Each of a drone's four arms is open below. One piece should close the pod under the motor, hold a hollow lamp foot, and make the arm click open and folded. That makes 400,000 a year.

Datum: the arm's hinge axis, y along the arm, z up from the floor.

- The pod's skirt ends at z 34 and runs from y 20 to 51.8, 26.8 wide, with 1.0 walls. At y 20 the wall is open toward the arm, 8.4 wide. It has screw bosses for 1.7 screws at (±6, 24.3), faces at z 35.8, and a slot in its tip wall, 11 wide, z 39.8 to 42.2.
- Lamp foot, centred at y 37.5: neck 21.0 in diameter, with a flange of 23.8 whose underside belongs at z 37. Toward the pod's tip the flange has a flat, 11.4 from the centre. On the flange, at z 38, lies a lamp board with a tongue 3.9 wide that reaches to y 23.5.
- Body plate, top at z 38.2: half balls of 3.0 diameter at radius 7.5. The one for the open arm is 1.5 high, the one for the folded arm 1.05.
- From y 5.4 to 17 the arm's underside is at z 42.7, between side walls 8.3 apart that reach down to z 40.

The open arm should hold against 0.1 N m; folded, about half will do.

The click needs a spring, and a plastic finger on the cover saves a separate one. ABS is stiff enough, and the whole piece comes from one injection mould.

The finger is 7.8 mm wide and reaches back from y 20 to 5.9. Under it a vee with 50° flanks takes the ball. Riding over the open ball bends it about 1.15 mm, for an estimated 11 N at the top. The finger itself gives about 0.4 mm of that, and its root, the ring and the screwed plate the rest. Where the flank ends it presses with about 6 N, and with 17° of friction 6 x tan 67° x 7.5 mm gives 0.11 N m. It thickens from 1.0 mm at the tip to 2.7 mm at the root, which keeps the bending stress near 14 MPa along most of its length. On the lower ball it rests almost unbent, so it does not creep in storage.

A ring 3 mm deep, with a 21.2 mm bore, guides the foot's neck and carries its flange at z 37. Two gussets tie the finger's root to this ring.

A 5 mm hook enters the tip slot, so only two screws are needed. The plate is 1.8 mm thick under their heads and 1.1 mm elsewhere.

CAD program (build123d, mm):

```python
"""Arm cover. The collar that holds the lamp foot (the cone), and the spring finger of the arm's detent."""

import math
from build123d import *

WALL, DRAFT, RIB = 1.0, 0.7, 1.0
CLEAR_D = 1.9
PLAY = 0.1
LAND = 0.4
SEAM_Z = 38.2
DETENT_R, DETENT_D = 7.5, 3.0  # the half balls on the body plate
DETENT_PRELOAD, DETENT_DEPTH, DETENT_FLANK = 0.45, 0.85, 50  # of the finger that clicks over it; the hinge's play takes 0.15 of the bend
ARM_LENGTH = 37.5
ARM_Z0 = 39.5
ARM_Z1 = 47.5
POD = [(0, 14.3), (6, 13), (10.7, 9.4), (13.2, 3), (13.4, -4), (11.9, -11), (8.8, -15.7), (4.5, -17.2), (0, -17.5)]  # about the motor
POD_Z0 = 34.0
POD_SLOTS_Z = [(39.8, 42.2), (43.2, 45.2)]
COVER_T, COVER_PAD_T, COVER_SCREW, COLLAR_D, COLLAR_H = 1.1, 1.8, (6.0, -13.2), 24.3, 3.0
ARM_WALL_Z = ARM_Z0 + 0.5
FINGER_W, FINGER_TIP_Y, FINGER_T, FINGER_BELLY, RISER_T = 7.8, 5.9, (1.0, 2.5), 0.4, 2.8  # FINGER_T: height of its back over ARM_WALL_Z at tip and root; the belly adds to the root below
HOOK_W, HOOK_T, HOOK_BARB, HOOK_BARB_T = 5.0, 1.2, 1.0, 1.8
CONE_TOP_D = 21.0
CONE_FLANGE_D = 23.8
CONE_FLANGE_T = 1.0
CONE_FLANGE_Z = POD_Z0 + COLLAR_H
FOOT_BOARD_Z = CONE_FLANGE_Z + CONE_FLANGE_T


def both_sides(half):
    """A whole outline from its left half."""
    return [*half, *((-x, y) for x, y in reversed(half) if x)]


def rectangle(width, length, x=0.0, y=0.0):
    return [(x + i * width / 2, y + j * length / 2) for i, j in ((-1, -1), (1, -1), (1, 1), (-1, 1))]


def lean(height, angle=DRAFT):
    return abs(height) * math.tan(math.radians(angle))


def inset(points, by):
    """An outline with every side moved inward."""
    turn = math.copysign(1, sum(a[0] * b[1] - b[0] * a[1] for a, b in zip(points, points[1:] + points[:1])))
    moved = []
    for before, here, after in zip(points[-1:] + points[:-1], points, points[1:] + points[:1]):
        m, n = (Vector(a[1] - b[1], b[0] - a[0]).normalized() * turn for a, b in ((before, here), (here, after)))
        step = (m + n) * (by / (1 + m.dot(n)))
        moved.append((here[0] + step.X, here[1] + step.Y))
    return moved


def ring(points, z, radius=0.0):
    wire = Wire.make_polygon([(x, y, z) for x, y in points])
    return Face(wire).fillet_2d(radius, wire.vertices()).outer_wire() if radius else wire


def drafted(points, z0, z1, angle=DRAFT, radius=0.0):
    """An outline raised from z0 to z1, narrowing on the way."""
    if not angle:
        return Solid.extrude(Face(ring(points, z0, radius)), (0, 0, z1 - z0))
    shrink = lean(z1 - z0, angle)
    return Solid.make_loft([ring(points, z0, radius), ring(inset(points, shrink), z1, radius and radius - shrink)], ruled=True)


def turned(profile, x=0.0, y=0.0):
    """A profile (radius, z) revolved about the upright through x, y."""
    return Pos(x, y) * Solid.revolve(Face(Wire.make_polygon([(r, 0, z) for r, z in profile])), 360, Axis.Z)


def peg(diameter, z0, z1, x=0.0, y=0.0, angle=DRAFT):
    """A round post of that diameter at z0, narrowing toward z1."""
    return turned([(0, z0), (diameter / 2, z0), (diameter / 2 - lean(z1 - z0, angle), z1), (0, z1)], x, y)


def pair(shape):
    """A feature of the left side and its twin on the right."""
    return [shape, shape.mirror(Plane.YZ)]


FRONT_VIEW = Plane((0, 0, 0), x_dir=(1, 0, 0), z_dir=(0, -1, 0))  # sketch x, z; its height is -y
SIDE_VIEW = Plane.YZ  # sketch y, z; its height is x


def pod_ring(z, by=0.0):
    points = both_sides(POD)
    return Wire([Edge.make_spline([(x, y + ARM_LENGTH, z) for x, y in inset(points, by)], periodic=True, parameters=list(range(len(points) + 1)))])


POD_TIP_Y = ARM_LENGTH + POD[0][1]
COVER_SCREWS = [(side * COVER_SCREW[0], ARM_LENGTH + COVER_SCREW[1]) for side in (-1, 1)]
COVER_PAD_Z = POD_Z0 + COVER_PAD_T
RISER_Y, HOOK_Y, HOOK_Z = ARM_LENGTH + POD[-1][1], POD_TIP_Y - WALL - 0.45, POD_SLOTS_Z[0][0] + PLAY
FINGER_ROOT_Y, FLANGE_Y = RISER_Y + RISER_T / 2, ARM_LENGTH - CONE_FLANGE_D / 2
GUSSET = [(FINGER_ROOT_Y, POD_Z0 + 0.5), (FLANGE_Y + 0.8, POD_Z0 + 0.5), (FLANGE_Y + 0.8, CONE_FLANGE_Z), (FLANGE_Y - 0.2, CONE_FLANGE_Z), (FLANGE_Y - 0.4, FOOT_BOARD_Z),
          (FINGER_ROOT_Y, ARM_WALL_Z + 1.5)]
FINGER_BACK = [(FINGER_TIP_Y, ARM_WALL_Z + FINGER_T[0]), (RISER_Y + RISER_T - 1.6, ARM_WALL_Z + FINGER_T[1]), (RISER_Y + RISER_T - 0.2, ARM_WALL_Z + FINGER_T[1] - 1.4),
               (RISER_Y + RISER_T, POD_Z0)]


def detent_ridge():
    """Half the section (x, z) of the ridge under the finger: a vee that takes the ball, and the ramp that leads to it."""
    seat = SEAM_Z + DETENT_D / 2 - DETENT_PRELOAD
    apex = seat - DETENT_D / 2 + DETENT_D / 2 / math.cos(math.radians(DETENT_FLANK))
    top, crest = ((lean(apex - z, 90 - DETENT_FLANK), z) for z in (seat + 0.3, seat - DETENT_DEPTH))
    return [top, crest, (crest[0] + LAND, crest[1]), (FINGER_W / 2 - 0.1, ARM_WALL_Z + 0.1)]


def collar_bore():
    return peg(CONE_TOP_D + 2 * PLAY, POD_Z0, CONE_FLANGE_Z, 0, ARM_LENGTH, -DRAFT)


hook_foot, plate = HOOK_Y - lean(HOOK_Z - POD_Z0), RISER_Y + RISER_T - 0.1
with BuildPart() as cover:
    add(Solid.extrude(Face(pod_ring(POD_Z0, WALL + PLAY + 0.02)), (0, 0, COVER_PAD_T)))
    with BuildSketch(SIDE_VIEW):
        Polygon((plate, POD_Z0), (hook_foot, POD_Z0), (hook_foot + lean(COVER_T), POD_Z0 + COVER_T), (plate, POD_Z0 + COVER_T), align=None)
        Polygon((plate, POD_Z0), (ARM_LENGTH - 8, POD_Z0), (ARM_LENGTH - 8, COVER_PAD_Z), (plate, COVER_PAD_Z), align=None)
    extrude(amount=ARM_LENGTH, both=True, mode=Mode.INTERSECT)
    add(peg(COLLAR_D, POD_Z0 + COVER_T - 0.1, CONE_FLANGE_Z, 0, ARM_LENGTH))  # a deep ring, on which the cone's flange lies
    with BuildSketch(SIDE_VIEW) as finger:
        Polygon((FINGER_TIP_Y, ARM_WALL_Z), (DETENT_R + 3, ARM_WALL_Z), (RISER_Y - 1, ARM_WALL_Z - FINGER_BELLY), (RISER_Y - 0.2, ARM_WALL_Z - FINGER_BELLY - 0.8),
                (RISER_Y, POD_Z0), *reversed(FINGER_BACK), align=None)
    add(extrude(finger.sketch, FINGER_W, both=True, mode=Mode.PRIVATE) & drafted(rectangle(FINGER_W, 2 * ARM_LENGTH), ARM_WALL_Z + 3, POD_Z0 - 1))
    add(pair(SIDE_VIEW * drafted(GUSSET, 0, FINGER_W, 0) & drafted(rectangle(RIB + 0.3, 2 * ARM_LENGTH, FINGER_W / 2 - 1.2), POD_Z0, ARM_Z1)))  # from the riser to the ring
    add(FRONT_VIEW * drafted(both_sides(detent_ridge()), -FINGER_TIP_Y, FINGER_TIP_Y - 2 * DETENT_R, 0))
    with BuildSketch(SIDE_VIEW) as hook:
        Polygon((hook_foot - HOOK_T, POD_Z0), (hook_foot, POD_Z0), (HOOK_Y, HOOK_Z), (HOOK_Y + HOOK_BARB, HOOK_Z), (HOOK_Y + HOOK_BARB, HOOK_Z + HOOK_BARB_T),
                (HOOK_Y - HOOK_T + 0.05, HOOK_Z + HOOK_BARB_T), align=None)
    add(extrude(hook.sketch, HOOK_W, both=True, mode=Mode.PRIVATE) & drafted(rectangle(HOOK_W, 4 * ARM_LENGTH), POD_Z0, HOOK_Z + 2))
    add(collar_bore(), mode=Mode.SUBTRACT)
    add([peg(CLEAR_D, POD_Z0, COVER_PAD_Z, x, y, 0) for x, y in COVER_SCREWS], mode=Mode.SUBTRACT)

result = cover.part
```
